- One of two side members of a tray gripper's frame, hung under a robot.
- Datum: middle of the rail's length; stations in mm to both sides. All bolts are M8.
- Cross beams, 45 mm square with a thread in each end, butt against its inner side at 120 and 355.
- Plates on its top hang it from the frame, with bolts at 90 and 150.
- Hinge plates for the tray's claws lie on its outer side, with bolts at 470 and 520. Each brings 490 N down at station 580.
- Guide angles lie under it, with bolts at 220 and 260.
- The claws turn close to its ends and sweep inward to station 552.
- The frame's weight counts against the payload.
- Splashes, soil and dust. 600 a year.

Weight and straightness matter more than strength here. A 45 mm slotted aluminium profile matches the beams, comes straight from stock and only needs sawing, drilling and anodising.

The ends overhang. From the hanger at 120 to the claw at 580, 490 N bends the rail with 225 N m. That gives about 20 MPa and lets the end sink by about 1.6 mm, which a tray gripper can bear: 0.9 mm as the overhang bends, and 0.7 mm as the rail tilts at the hanger, because it bends between its two hangers as well.

At 1,090 mm long, the rail ends at station 545, 7 mm short of the claws' sweep, and still backs the hinge plates' outer bolts at 520. All joints are 9 mm holes right through: eight across for beams and hinge plates, eight upright for hangers and guides. A bolt through the rail can't creep along a slot as a slot nut can, so the claws keep their distance.

CAD program (CadQuery, mm):

```python
"""Gripper rail. Stations run along z from the middle of its length; y points up and x to its outer side."""

import cadquery as cq

PROFILE = 45
RAIL_LENGTH = 1090
BEAM_YS = (120, 355)
HINGE_SCREW_YS = (470, 520)
JOINT_ON_RAIL = (-30, 30)
GUIDE_Y = 240
GUIDE_BOLTS = (-20, 20)
SLOT_QUARTER = [(22.5, -22.5), (22.5, -4), (18, -4), (18, -9), (14, -9), (10, -5), (10, 5), (14, 9), (18, 9), (18, 4), (22.5, 4)]  # 45 series profile, slot 8
SLOT_PROFILE = [(x * c - y * s, x * s + y * c) for c, s in ((1, 0), (0, 1), (-1, 0), (0, -1)) for x, y in SLOT_QUARTER]
PROFILE_CORE = 6.8
HOLE_D = 9


def cross_holes(plane, stations):
    """The metal that a row of through holes, square to the plane, takes away."""
    return cq.Workplane(plane).pushPoints([(0, z) for z in stations]).circle(HOLE_D / 2).extrude(PROFILE / 2 + 1, both=True)


side_stations = [k * y for k in (-1, 1) for y in BEAM_YS + HINGE_SCREW_YS]
top_stations = [k * middle + y for k in (-1, 1) for middle, ys in ((GUIDE_Y, GUIDE_BOLTS), (BEAM_YS[0], JOINT_ON_RAIL)) for y in ys]

result = (
    cq.Workplane("XY")
    .polyline(SLOT_PROFILE)
    .close()
    .circle(PROFILE_CORE / 2)
    .extrude(RAIL_LENGTH / 2, both=True)
    .cut(cross_holes("YZ", side_stations))
    .cut(cross_holes("XZ", top_stations))
)
```
